One side of a door closer's housing must be open to let the spindle in. This part closes it, carries the spindle's bearing and seals the oil.

All distances are from the housing's centre plane, outward. The housing has an M20 x 1 thread up to 24.35 mm, then a recess 23 mm wide for a 20 x 1.5 O-ring, up to its flat face at 25.5 mm. A thrust washer, 18 mm outside, must find its stop at 17.5 mm. The bearing is a drawn cup, 16 mm outside, 10 mm long, starting at 17.7 mm. Outboard of it a 12 x 2 O-ring seals the turning 12 mm journal. The arm's hub turns from 32 mm outward. On some doors a cap with 30 mm of room inside covers this part instead.

The bearing takes up to 2.4 kN radially. Quantity: 100,000 a year.

A hollow hexagon-headed nut does all three jobs. The head, 24 mm across flats and 3 mm thick, seats on the housing's face and closes the O-ring's recess. Its corners measure 27.7 mm, so they go under the cap.

The threaded shank reaches in to 17.5 mm, where its end face stops the thrust washer. Behind this is the cup's seat, 15.97 mm for a light press.

Next comes the seal's groove, 15.5 mm in diameter. It leaves 1.75 mm for the 2 mm cord, a squeeze of an eighth, which is gentle enough for a turning shaft. An 18 mm collar holds groove and lip and ends at 31.5 mm, clear of the arm.

C10C is cold-formed with its hexagon and a pierced hole, which saves most of the cutting. Thread, seat and bearing bore are then turned in one chucking, so that the bearing runs true to the housing.

The model, in FreeCAD:

```python
"""Bearing nut. z counts outward from the housing's centre plane."""

import math

import FreeCAD as App
import Part
from FreeCAD import Vector

SPIGOT_Y = 31.5
NUT_BOSS_Y = 25.5
GROOVE_W = 2.65
CUP_L = 10
THRUST_Y, CUP_Y, CUP_SEAT_D = 17.5, 17.7, 15.97
GLAND_D, LIP_D = 15.5, 12.2  # a turning seal: the 2 mm cord is squeezed by an eighth
GLAND_Y = CUP_Y + CUP_L
NUT_THREAD = 20
NUT_RELIEF_D = 18.6
NUT_RELIEF_W = 2
NUT_AF, NUT_CORNERS, NUT_HEAD, NUT_COLLAR_D = 24, 28, 3, 18


def section(*points):
    """Half section of a round piece, from (diameter, z) points."""
    corners = [Vector(0, d / 2, z) for d, z in points]
    return Part.Face(Part.makePolygon(corners + corners[:1]))


neck, top = NUT_BOSS_Y - NUT_RELIEF_W, NUT_BOSS_Y + NUT_HEAD
radius = NUT_AF / 2 / math.cos(math.pi / 6)
corners = [Vector(radius * math.cos(i * math.pi / 3), radius * math.sin(i * math.pi / 3), 0) for i in range(6)]
hexagon = Part.Face(Part.makePolygon(corners + corners[:1])).extrude(Vector(0, 0, SPIGOT_Y))
nut = (
    section((CUP_SEAT_D, THRUST_Y), (NUT_RELIEF_D, THRUST_Y), (NUT_THREAD, THRUST_Y + 0.7), (NUT_THREAD, neck),
            (NUT_RELIEF_D, neck), (NUT_RELIEF_D, NUT_BOSS_Y), (NUT_CORNERS, NUT_BOSS_Y), (NUT_CORNERS, top - 1),
            (NUT_AF, top), (NUT_COLLAR_D, top), (NUT_COLLAR_D, SPIGOT_Y), (LIP_D, SPIGOT_Y),
            (LIP_D, GLAND_Y + GROOVE_W), (GLAND_D, GLAND_Y + GROOVE_W), (GLAND_D, GLAND_Y), (CUP_SEAT_D, GLAND_Y))
    .revolve(Vector(0, 0, 0), Vector(0, 0, 1), 360)
    .common(hexagon)
)

result = nut
Part.show(result)
```
